A small air cylinder slides a gripper frame to and fro by 100 mm. Its rod needs something on the frame to push and pull.

- Datum: the frame beam's top face, which is 20 mm thick aluminium.
- The rod runs level, 23 mm above the datum. It ends in an M10 x 1.25 thread, 22 mm long, with a 5 mm lock nut.
- Two M5 screws come up through the beam, 20 mm apart in a line across the rod. They reach 10 mm above the datum.
- Force: 295 N pushing, 247 N pulling, at every cycle.
- A plate edge passes 33 mm to one side of the rod's axis.
- The rod comes from the front on one frame and from the back on the other; one part must suit both. 80 a year.

This is a small block with three threads, so I saw it from aluminium flat bar, drill it and anodise it. It measures 30 mm across the rod, 20 mm along it and 40 mm high. Half its width is 15 mm, which leaves 18 mm to the passing plate.

The rod's thread goes right through the 20 mm, at 23 mm height. It can be entered from either face, so the block suits both frames. With the lock nut on, 17 mm of the rod's thread is engaged.

Pushing at 23 mm height tries to tip the block: 295 x 23 = 6,800 N mm. The screws stand 10 mm from the edge it would tip over, so they share 680 N, 340 N each, which is little for M5. Their holes are 15 mm deep and stop below the rod's thread.

The part in build123d (millimetres):

```python
"""Rank dog."""

from build123d import *

UP, DOWN, RIGHT, LEFT, BACK, FRONT = (0, 0, 1), (0, 0, -1), (1, 0, 0), (-1, 0, 0), (0, 1, 0), (0, -1, 0)
CENTRE = [(0, 0)]
CUT = Mode.SUBTRACT
ROD_THREAD = 10
RANK_RISE = 23
DOG_W = 30
DOG_T = 20
DOG_H = 40
DOG_HOLES = [(-10, 0), (10, 0)]


def at(x, y, z, way=UP, along=None):
    """A place whose z points the given way; seen from there its x runs to the right, unless it is named."""
    sideways = {RIGHT: BACK, LEFT: FRONT, BACK: LEFT}.get(way, RIGHT)
    return Plane((x, y, z), x_dir=along or sideways, z_dir=way).location


def pad(w, h, z0, z1, spots=CENTRE, r=0, mode=Mode.ADD):
    with BuildSketch(Plane.XY.offset(z0)) as outline:
        with Locations(*spots):
            RectangleRounded(w, h, r) if r else Rectangle(w, h)
    extrude(outline.sketch, z1 - z0, mode=mode)


def side_holes(d, face, points, depth, sink=0):
    """Holes in the face that looks the given way, countersunk at 90 degrees to the diameter sink."""
    inward = (Align.CENTER, Align.CENTER, Align.MAX)
    with Locations(*[at(*p, face) for p in points]):
        Cylinder(d / 2, depth, align=inward, mode=CUT)
        if sink:
            Cone(d / 2, sink / 2, (sink - d) / 2, align=inward, mode=CUT)


with BuildPart() as dog:
    pad(DOG_W, DOG_T, 0, DOG_H)
    side_holes(5, DOWN, [(x, y, 0) for x, y in DOG_HOLES], 15)
    side_holes(ROD_THREAD, FRONT, [(0, -DOG_T / 2, RANK_RISE)], DOG_T)

result = dog.part
```
